A fixed dome covers each knuckle of a prosthetic hand. Its front and underside are slotted so that the finger's steel parts can swing. This part closes the slot against grit and fingertips, as there is a greased worm wheel behind it.

Measured from the knuckle axis:

- Dome: outside radius 18 mm, 19.6 mm wide, with its rims rounded to 6 mm. Behind the axis its underside slopes up, 4.5 mm in 10, so that the finger's cover can pass as it closes. Slot 15.2 mm wide, from 29° above straight ahead down round the underside. The part is fixed in it.
- Moving through the slot, over 90°: two plates at ±2.65 mm and two links at ±5.55 mm across, all 1 mm thick.
- A finger cover slides over the dome at radius 18.3 mm.
- Inside, a soft wiping strip will be stuck to this part at radius 14.5 mm.
- Behind: the hand's deck begins 10 mm back.
- Above: the knuckle's housing. The slot in which its wheel and the plates turn ends 8.8 mm back; behind that the housing's underside lies 1 mm below the axis.
- Fitted from below, after the finger's steel parts.
- 800 a year.

The steel parts have to pass at every angle, yet the part must go on after them. A comb does both: its tines slide up between plates and links from below, and a solid spine joins them at the back.

The tines continue the dome's outside, so the finger's cover slides over an even surface. In the middle they are 3.5 mm thick, down to the 14.5 mm radius where the wiping strip sits; at the sides the dome's rounding leaves about 2.2 mm. Behind the axis the dome's slope thins them all, to 1.9 mm where they meet the spine. The four gaps are 1.6 mm wide and leave 0.3 mm on each side of the steel. Between them stand tines of 1.2, 1.3 and 3.7 mm. The thin ones would be weak if they stood free, so the outer pair is bonded along the dome and the others at their tips.

The spine starts 3.6 mm behind the axis and ends 0.3 mm short of the deck. Its top lies 11.5 mm below the axis, which leaves the plates room to turn; at its back a wall 0.9 mm thick rises to 0.3 mm under the housing.

Slim curved tines suit sintered PA12, built lying on its side; a mould for 800 a year would cost more than it saves.

The part in CadQuery (millimetres):

```python
"""Knuckle guard. Keeps grit and fingers from the worm wheel at every angle of the knuckle; its spine, its outer tines and the tips of the others are bonded to the cap."""

import math
import cadquery as cq

PLAY = 0.05  # running clearance between the housing and the links
PLATE_GAP = 4.3
HOUSING_W = 10
SLOT_END = 8.8
FOOT_BOTTOM = -1
PLATE_T = 1
LINK_T = 1
CAP_R = 18
CAP_W = 19.6
CAP_EDGE = 6
CAP_BACK = 9
CAP_SLOT_ANGLE = 29
COVER_GAP = 0.3
GLUE_GAP = 0.05
GUARD_R = 14.5
GUARD_W = 15.2
GUARD_SPINE_X = 3.6
GUARD_FLOOR = -11.5
DECK_FRONT = 10


def polar(r, angle):
    return r * math.cos(math.radians(angle)), r * math.sin(math.radians(angle))


def sideways(outline, width):
    """A prism on an outline in side view, width wide about y = 0."""
    return cq.Workplane("XZ").polyline(outline).close().extrude(width / 2, both=True)


def barrel(radius, width, edge, x, tail):
    """A barrel about y at x, drawn out backward to tail, with both rims rounded."""
    shape = (
        cq.Workplane("XZ")
        .moveTo(x, radius)
        .threePointArc((x - radius, 0), (x, -radius))
        .lineTo(tail, -radius)
        .lineTo(tail, radius)
        .close()
        .extrude(width / 2, both=True)
    )
    if edge:
        shape = (
            shape.edges()
            .filter(lambda e: abs(e.Center().y) > width / 4 and e.Center().x < tail - 0.01)
            .fillet(edge)
        )
    return shape


CAP_SLOT = [(0, 0), polar(-30, -CAP_SLOT_ANGLE), (-27, -30), (20, -30), (20, 0)]
CAP_HEEL = [(0, -CAP_R), (CAP_BACK + 1, -CAP_R), (CAP_BACK + 1, 4.5 - CAP_R)]
BONE_YS = [side * y for y in ((PLATE_GAP + PLATE_T) / 2, (HOUSING_W + LINK_T) / 2 + PLAY) for side in (-1, 1)]  # the middles of plates and links
GUARD_TOP = FOOT_BOTTOM - COVER_GAP

end = DECK_FRONT - COVER_GAP
guard = (
    barrel(CAP_R, CAP_W, CAP_EDGE, 0, end)
    .intersect(sideways([(x, z - GLUE_GAP) for x, z in CAP_SLOT], GUARD_W - 2 * GLUE_GAP))
    .cut(barrel(GUARD_R, CAP_W, 0, 0, GUARD_SPINE_X))
    .cut(sideways(CAP_HEEL, CAP_W))
    .cut(sideways([(0, GUARD_FLOOR), (SLOT_END, GUARD_FLOOR), (SLOT_END, GUARD_TOP), (end, GUARD_TOP), (end, 0), (0, 0)], CAP_W))
    .cut(
        cq.Workplane("XY")
        .pushPoints([(GUARD_SPINE_X - CAP_R, y) for y in BONE_YS])
        .box(2 * CAP_R, PLATE_T + 2 * COVER_GAP, 3 * CAP_R)
    )
)

result = guard
```
